We need a pivot for a folding sight post that also clicks it upright and presses it onto its stop. Lengths run inward from the near ear's outer face.

- 0 to 3.1: near ear, 7 mm bore, countersunk to 10 mm at 90 degrees.
- 3.2 to 9.5: the post's knuckle, 7 mm bore; its first 0.4 mm is a washer pocket.
- 9.5 to 12.7: far ear, 4.1 mm square hole with 0.5 mm corner radii. The bolt must not turn, nor pinch the ears together.
- From 12.7: an M4 nut, 4.2 mm thick, countersunk to 4.6 mm.

Along the knuckle's bore runs a groove 1.2 mm wide, reaching 4.4 mm from the axis, edges rounded 0.6 mm, its middle 0.45 mm off the bolt's centre plane. With the post up, it faces a flat of the square hole. The post should let go at 5 to 15 N, 40 to 50 mm above the pivot, and fold thousands of times. Up to 9 mm may stand out on the near side. It is greased, and sees rain. Yearly need: 400.

A separate detent spring in a 3 mm ear would only push sideways, so the bolt is its own spring. That calls for spring steel: C75 bar, turned, milled and slit while soft, then hardened, tempered and ground on the lands.

A loop 9.6 mm across with a 6.3 mm hole stands outside the ear. A 1 mm slit, sloped 5 degrees, runs inward from it and leaves a tapered finger. Loop and finger bend together, which spreads the strain.

The finger's tooth is 3.7 mm long and stands 4.2 mm from the axis when free. The 3.5 mm bore radius therefore presses it in by 0.7 mm as the post folds. Its nose is rounded to 0.6 mm, and ramps at both ends let it in and out of the bore. The 6.96 mm journal carries the knuckle on either side of the tooth.

The shoulder seats on the far ear, so the nut clamps only that ear. A 4.05 mm square stops rotation. A 2.9 mm relief carries the thread's run-out 0.4 mm into the nut. The letting-go force is to be tested.

CAD program (FreeCAD, mm):

```python
"""Pivot bolt. Lengths run inward along z from the middle of the loop, 2.4 mm outside the near ear's outer face."""

from math import cos, radians, sin, sqrt
import FreeCAD as App
import Part
from FreeCAD import Vector

PLAY = 0.05
BASE_W = 12.7
EAR_GAP = 6.4
BORE_D, SQUARE_HOLE, SQUARE_R = 7, 4.1, 0.5  # a square hole in the far ear keys the bolt
EAR_PLAY = 0.1  # all on the near side: a wave washer holds the knuckle flat against the far ear
KNUCKLE_W = EAR_GAP - EAR_PLAY
LEAD_IN = 0.2
LOOP_D, LOOP_W, LOOP_OUT = 9.6, 7, 2.4
LOOP_HOLE, LOOP_BLEND, JOURNAL_D = 6.3, 1, BORE_D - 0.04
SHOULDER_Z = LOOP_OUT + (BASE_W + KNUCKLE_W) / 2
SQUARE, SQUARE_L = SQUARE_HOLE - PLAY, 2
BOLT_D = 4
BOLT_L = 19.6
BOLT_CHAMFER = 0.5
UNDERCUT_D, UNDERCUT_L, UNDERCUT_R = 2.9, 1.6, 0.5  # thread relief, from the square to 0.4 inside the nut
SLIT_Y, SLIT_W, SLIT_SLOPE = 1.8, 1, 5  # the slit makes the loop and a tapered finger one spring
LAND, TOOTH_L = 1.2, 3.7  # the knuckle runs on a land at each end of its bore, with the tooth between them
TOOTH_END = SHOULDER_Z - LAND
TOOTH_Z, TOOTH_RAMP, COLLAR_D, TOOTH_CORE = TOOTH_END - TOOTH_L, 1.2, 8.6, 6.7  # ramped to go in and come out
TOOTH_H = 4.2  # when free: the groove's edge presses it in by 0.3 and aside by 0.1, the bore in by 0.7
FLANK, TOOTH_R, TOOTH_BLEND = 35, 0.6, 1.1
TOOTH_SLOPE = 3  # so that the tooth bears along its length when the finger is bent
TOOTH = App.Placement(Vector(0, 0, TOOTH_Z + TOOTH_L / 2), App.Rotation(Vector(1, 0, 0), -TOOTH_SLOPE))
X, Z = Vector(1, 0, 0), Vector(0, 0, 1)


def blend_arc(start, end, center, radius):
    """The shorter arc from start to end around center."""
    middle = center + (start + end - center * 2).normalize() * radius
    return Part.Arc(start, middle, end)


def face_of(curves):
    """The flat face inside a closed chain of curves."""
    return Part.Face(Part.Wire([curve.toShape() for curve in curves]))


def chamfer_top(shape, size):
    """Chamfer the top edge of an upright cylinder."""
    return shape.makeChamfer(size, [max(shape.Edges, key=lambda e: e.CenterOfMass.z)])


def tooth_outline():
    """The round core with the tooth on its +y side, its tip and roots rounded."""
    c, s = cos(radians(FLANK)), sin(radians(FLANK))
    core = TOOTH_CORE / 2
    tip_y = TOOTH_H - TOOTH_R
    reach = tip_y * s + TOOTH_R  # from the axis square to the flank
    along = sqrt((core + TOOTH_BLEND) ** 2 - (reach + TOOTH_BLEND) ** 2)
    tip = Vector(TOOTH_R * c, tip_y + TOOTH_R * s, 0)
    foot = Vector(reach * c - along * s, reach * s + along * c, 0)
    center = foot + Vector(c, s, 0) * TOOTH_BLEND
    root = center * (core / (core + TOOTH_BLEND))
    tip2, foot2, center2, root2 = [Vector(-p.x, p.y, 0) for p in (tip, foot, center, root)]
    return face_of([
        Part.Arc(root2, Vector(0, -core, 0), root),
        blend_arc(root, foot, center, TOOTH_BLEND),
        Part.LineSegment(foot, tip),
        Part.Arc(tip, Vector(0, TOOTH_H, 0), tip2),
        Part.LineSegment(tip2, foot2),
        blend_arc(foot2, root2, center2, TOOTH_BLEND),
    ])


collar = Part.Face(Part.makePolygon([
    Vector(0, 0, TOOTH_Z), Vector(JOURNAL_D / 2, 0, TOOTH_Z), Vector(COLLAR_D / 2, 0, TOOTH_Z + TOOTH_RAMP),
    Vector(COLLAR_D / 2, 0, TOOTH_END - TOOTH_RAMP), Vector(JOURNAL_D / 2, 0, TOOTH_END), Vector(0, 0, TOOTH_END),
    Vector(0, 0, TOOTH_Z),
])).revolve(Vector(), Z, 360)
outline = tooth_outline()
outline.Placement = TOOTH
tooth_axis = TOOTH.Rotation.multVec(Z)
tooth = collar.common(outline.translated(tooth_axis * -BOLT_L).extrude(tooth_axis * (2 * BOLT_L)))

# the ball of the loop, blended into the journal
blend_x = JOURNAL_D / 2 + LOOP_BLEND
blend_z = sqrt((LOOP_D / 2 + LOOP_BLEND) ** 2 - blend_x ** 2)
blend_scale = LOOP_D / (LOOP_D + 2 * LOOP_BLEND)
blend_center = Vector(blend_x, 0, blend_z)
ball_start = Vector(0, 0, -LOOP_D / 2)
ball_end = blend_center * blend_scale
journal_start = Vector(JOURNAL_D / 2, 0, blend_z)
journal_end = Vector(JOURNAL_D / 2, 0, TOOTH_Z)
bolt = face_of([
    Part.Arc(ball_start, Vector(LOOP_D / 2, 0, 0), ball_end),
    blend_arc(ball_end, journal_start, blend_center, LOOP_BLEND),
    Part.LineSegment(journal_start, journal_end),
    Part.LineSegment(journal_end, Vector(0, 0, TOOTH_Z)),
    Part.LineSegment(Vector(0, 0, TOOTH_Z), ball_start),
]).revolve(Vector(), Z, 360)

land = chamfer_top(Part.makeCylinder(JOURNAL_D / 2, LAND, Vector(0, 0, TOOTH_END)), LEAD_IN / 2)
square = Part.makeBox(SQUARE, SQUARE, SHOULDER_Z + SQUARE_L, Vector(-SQUARE / 2, -SQUARE / 2, 0))
square = square.makeFillet(SQUARE_R, [e for e in square.Edges if e.BoundBox.ZLength > SQUARE_L])
shank = chamfer_top(Part.makeCylinder(BOLT_D / 2, BOLT_L), BOLT_CHAMFER)
bolt = bolt.fuse(tooth).fuse(land).fuse(square).fuse(shank).removeSplitter()

undercut_at = Vector(0, 0, SHOULDER_Z + SQUARE_L)
undercut = Part.makeCylinder(BOLT_D, UNDERCUT_L, undercut_at).cut(
    Part.makeCylinder(UNDERCUT_D / 2, UNDERCUT_L, undercut_at)
)
undercut = undercut.makeFillet(
    UNDERCUT_R, [e for e in undercut.Edges if e.isClosed() and e.Curve.Radius < BOLT_D / 2]
)
bolt = bolt.cut(undercut)

# flat sides and hole of the loop
for x in (-1.5 * LOOP_W, LOOP_W / 2):
    bolt = bolt.cut(Part.makeBox(LOOP_W, LOOP_D, LOOP_D, Vector(x, -LOOP_D / 2, -LOOP_D / 2)))
bolt = bolt.cut(Part.makeCylinder(LOOP_HOLE / 2, 2 * LOOP_W, Vector(-LOOP_W, 0, 0), X))

slit = Part.makeBox(2 * LOOP_W, SLIT_W, 2 * SHOULDER_Z, Vector(-LOOP_W, SLIT_Y, 0))
slit = slit.rotated(Vector(0, SLIT_Y, SHOULDER_Z), X, -SLIT_SLOPE)
finger_end = Part.makeBox(2 * LOOP_W, BOLT_D, BOLT_D, Vector(-LOOP_W, SLIT_Y + SLIT_W / 2, TOOTH_END))
bolt = bolt.cut(slit).cut(finger_end)

result = bolt.removeSplitter()
Part.show(result)
```
